The tray carries every other piece of a server blade and slides in an enclosure's bay. Datum, in mm: x right from the middle, y rearwards from the tray's front edge, z up from the underside.
- Bay: clears x ±102, z 0 to 45 by 0.8, with a groove to x -108 at z 7.5 to 37.5. Length up to 500.
- Main board: back at z 42, M3 points (-95,25) (79.6,25) (±95,185) (-77,382) (72,382) (±92.5,476) (-16.1,458.5) (3.7,458.5).
- Lid: closes the underside, on 3 mm pins at y 52, 183, 436; z 13.5 left, 5.5 right.
- Cover latch, which holds the lid: 2.5 mm rivet tails through the rail's side at y 58 and 78, z 24. Its pad stands up through the rail's roof to z 39.5, at x -104.2 to -101.8, y 33 to 47.5.
- Carrier: its wing passes under the right wall to x 102, at y 454.5 to 488.5, top at z 3.6.
- Identity card: slides under the floor at x -92.6 to -41, top at z 43.7; a dimple in the floor guides it.
- Front frame: fixings at y 5, x -96.4, -35.6, 25.2, 86. The one at x -35.6 is an M2.5 screw, the others are 2.4 mm rivets. Three more such rivets go through the sides: at y 9, z 25 in the rail, and at y 23 and 29, z 6 in the right wall.
- Earthing springs: 2.4 mm rivets 9.2 apart at x ±96.5, centred on y 62, 215, 333 left and 88, 214, 346 right. They reach out past the walls.
- Lever: pin at (97.3,4.5). Claws sweep to y 18.3 at z 2 to 5 and 39 to 42.5. Opened 90°, its hub face, 4.6 from the axis, needs a stop.

Connector force 150 N. 20,000 a year.

One sheet has to be floor, both walls and guide rail. I choose galvanised steel, 1 mm thick, pierced and bent in a progressive die, which 20,000 a year justifies. Inside bend radii are 1 mm.

The left wall steps out to x -108 to form the rail, and the underside stays open for the lid. The board's ten holes are 4.2 mm, for clinched standoffs that reach down to z 42.

At the right front corner the wall is cut back to y 18.5 above and below, where the claws swing. The tongue left between the cuts reaches forward to y 9.07. The opened lever's hub face would come to 9.1, so it lands on the tongue.

The walls are notched over 21 mm at each earthing spring, so that the strip can pass from the floor to the outside. The rivet holes there are countersunk at 90° to keep the heads flush in the 0.8 mm of room. Two shallow panels, 0.3 mm deep, are pressed into the floor.

CAD program (FreeCAD, mm):

```python
"""Tray."""

import FreeCAD as App
import Part
from FreeCAD import Vector

HALF, HEIGHT, LENGTH, SHEET, THIN = 102, 45, 497, 1, 0.8
FLOOR = HEIGHT - SHEET
RAIL, RAIL_LOW, RAIL_HIGH = -108, 7.5, 37.5
COVER_END = 490
WALL_START = 18.5
RECESS = 0.3
FLOOR_RECESSES = [((-48, 179), 63, 198), ((59.5, 136), 47, 198)]
DIMPLE, DIMPLE_D = (-65, 30), 4
FLOOR_HOLES = [(22, 46), (-65.5, 455), (65.5, 455)]
FRONT_FIXINGS = [(-96.4 + 60.8 * i, 5) for i in range(4)]
FRONT_SCREW = FRONT_FIXINGS[1]
FRONT_RIVETS = [p for p in FRONT_FIXINGS if p != FRONT_SCREW]
SIDE_RIVET, RIVET_D = (9, 25), 2.4
TAB_RIVETS = [(23, 6), (29, 6)]
EARTH_X = 96.5
EARTH_PITCH = 9.2
EYELET_SINK = 0.4
EARTHS = [(-1, 62), (-1, 215), (-1, 333), (1, 88), (1, 214), (1, 346)]
COVER_PINS, PIN_LEFT, PIN_RIGHT = (52, 183, 436), 13.5, 5.5
BOARD_SCREWS = [(-95, 25), (79.6, 25), (-95, 185), (95, 185), (-77, 382), (72, 382), (-92.5, 476), (92.5, 476)]
PIVOT = (97.3, 4.5)
HUB = 4.6
TAIL_D = 2.5
ROCKER = (58, 24)
ROCKER_PEG = (78, 24)
ROCKER_X = -104.2
CARRIER_X = -6.2
CARRIER_Z = 1.2
CARRIER_IN, WING_Y, WING_DROP = CARRIER_Z + THIN, 454.5, 1.6
POSTS = [(CARRIER_X + s * 9.9, 458.5) for s in (-1, 1)]

X, Y, Z = Vector(1, 0, 0), Vector(0, 1, 0), Vector(0, 0, 1)


def block(xs, ys, zs):
    size = [max(s) - min(s) for s in (xs, ys, zs)]
    return Part.makeBox(*size, Vector(min(xs), min(ys), min(zs)))


def prism(x, corners, amount):
    """A prism along x; its corners are in y, z."""
    points = [Vector(x, y, z) for y, z in corners]
    return Part.Face(Part.makePolygon(points + points[:1])).extrude(X * amount)


def round_bends(piece, corners, r):
    """Round the edges along y that pass through the corners, given in x, z."""
    def at_corner(edge):
        c = edge.CenterOfMass
        return any(abs(c.x - x) < 1e-3 and abs(c.z - z) < 1e-3 for x, z in corners)

    return piece.makeFillet(r, [e for e in piece.Edges if at_corner(e)])


def round_corners(piece, t, r=0.6):
    edges = [e for e in piece.Edges if abs(e.Length - t) < 1e-4 and isinstance(e.Curve, Part.Line)]
    return piece.makeFillet(r, edges)


def rounded_rectangle(at, width, length, r, z):
    x, y = width / 2 - r, length / 2 - r
    corners = [(x, y, 0), (-x, y, 90), (-x, -y, 180), (x, -y, 270)]
    arcs = [Part.makeCircle(r, Vector(at[0] + cx, at[1] + cy, z), Z, a, a + 90) for cx, cy, a in corners]
    edges = []
    for arc, following in zip(arcs, arcs[1:] + arcs[:1]):
        edges += [arc, Part.makeLine(arc.Vertexes[-1].Point, following.Vertexes[0].Point)]
    return Part.Wire(edges)


def panel(at, size, z, h):
    """A pressed panel with walls at 45 degrees; it goes down by h from its foot at z."""
    if len(size) == 2:
        top = rounded_rectangle(at, size[0], size[1], 2, z - h)
        foot = rounded_rectangle(at, size[0] + 2 * h, size[1] + 2 * h, 2 + h, z)
        return Part.makeLoft([top, foot], True, True)
    return Part.makeCone(size[0] / 2, size[0] / 2 + h, h, Vector(*at, z - h))


def earth_eyelets():
    return [(side * EARTH_X, y + s * EARTH_PITCH / 2) for side, y in EARTHS for s in (-1, 1)]


def drill(piece, points, d, axis):
    return piece.cut([Part.makeCylinder(d / 2, SHEET, p, axis) for p in points])


# the bent sheet, from the rail on the left to the right wall
outside = [(RAIL, RAIL_LOW), (RAIL, RAIL_HIGH), (-HALF, RAIL_HIGH), (-HALF, HEIGHT), (HALF, HEIGHT), (HALF, 0)]
inside = [
    (RAIL + SHEET, RAIL_LOW),
    (RAIL + SHEET, RAIL_HIGH - SHEET),
    (SHEET - HALF, RAIL_HIGH - SHEET),
    (SHEET - HALF, FLOOR),
    (HALF - SHEET, FLOOR),
    (HALF - SHEET, 0),
]
profile = [Vector(x, 0, z) for x, z in outside + inside[::-1]]
tray = Part.Face(Part.makePolygon(profile + profile[:1])).extrude(Y * LENGTH)
tray = round_bends(tray, [outside[1], inside[2], outside[3], outside[4]], 2 * SHEET)
tray = round_bends(tray, [inside[1], outside[2], inside[3], inside[4]], SHEET)

# room for the claws; the tongue between them stops the open lever
stop = PIVOT[1] + HUB - 0.03
tray = tray.cut(prism(HALF - 3.5, [(0, 0), (WALL_START, 0), (WALL_START, 5.6), (stop, 5.6), (stop, 38.7), (WALL_START, 38.7), (WALL_START, HEIGHT), (0, HEIGHT)], 4))
tray = tray.fuse(block((HALF - 4, HALF), (0, WALL_START - 1.5), (FLOOR, HEIGHT))).removeSplitter()
# the walls' lower rear corners are cut off; the right wall's lower edge is raised to z 3.6 for the carrier's wing
tray = tray.cut(prism(RAIL, [(COVER_END, 0), (LENGTH, 0), (LENGTH, 30), (COVER_END, 10)], HALF - RAIL))
tray = tray.cut(block((HALF - 2, HALF), (WING_Y - 1, LENGTH), (0, CARRIER_IN + WING_DROP)))
for side, y in EARTHS:
    tray = tray.cut(block((side * 99.3, side * HALF), (y - 10.5, y + 10.5), (40.8, HEIGHT)))
tray = tray.cut(block((ROCKER_X - 0.2, 1 - HALF), (31.3, 48.5), (34, 39.8)))  # for the cover latch's pad
tray = round_corners(tray.removeSplitter(), SHEET)

for at, *size in FLOOR_RECESSES + [(DIMPLE, DIMPLE_D)]:
    tray = tray.fuse(panel(at, size, FLOOR, RECESS)).cut(panel(at, size, HEIGHT, RECESS))
tray = tray.removeSplitter()

sink_r = (RIVET_D + 0.1) / 2 + EYELET_SINK
tray = tray.cut([Part.makeCone(0, sink_r, sink_r, Vector(x, y, HEIGHT - sink_r)) for x, y in earth_eyelets()])
for places, d in (
    (earth_eyelets() + FRONT_RIVETS, RIVET_D + 0.1),
    (FLOOR_HOLES, 5.2),
    ([FRONT_SCREW, PIVOT], 2.7),
    (BOARD_SCREWS + POSTS, 4.2),
):
    tray = drill(tray, [Vector(x, y, FLOOR) for x, y in places], d, Z)

for places, d in (([ROCKER, ROCKER_PEG], TAIL_D + 0.1), ([SIDE_RIVET], RIVET_D + 0.1), ([(y, PIN_LEFT) for y in COVER_PINS], 3.5)):
    tray = drill(tray, [Vector(RAIL, y, z) for y, z in places], d, X)

for places, d in ((TAB_RIVETS, RIVET_D + 0.1), ([(y, PIN_RIGHT) for y in COVER_PINS], 3.5)):
    tray = drill(tray, [Vector(HALF - SHEET, y, z) for y, z in places], d, X)

result = tray
Part.show(result)
```
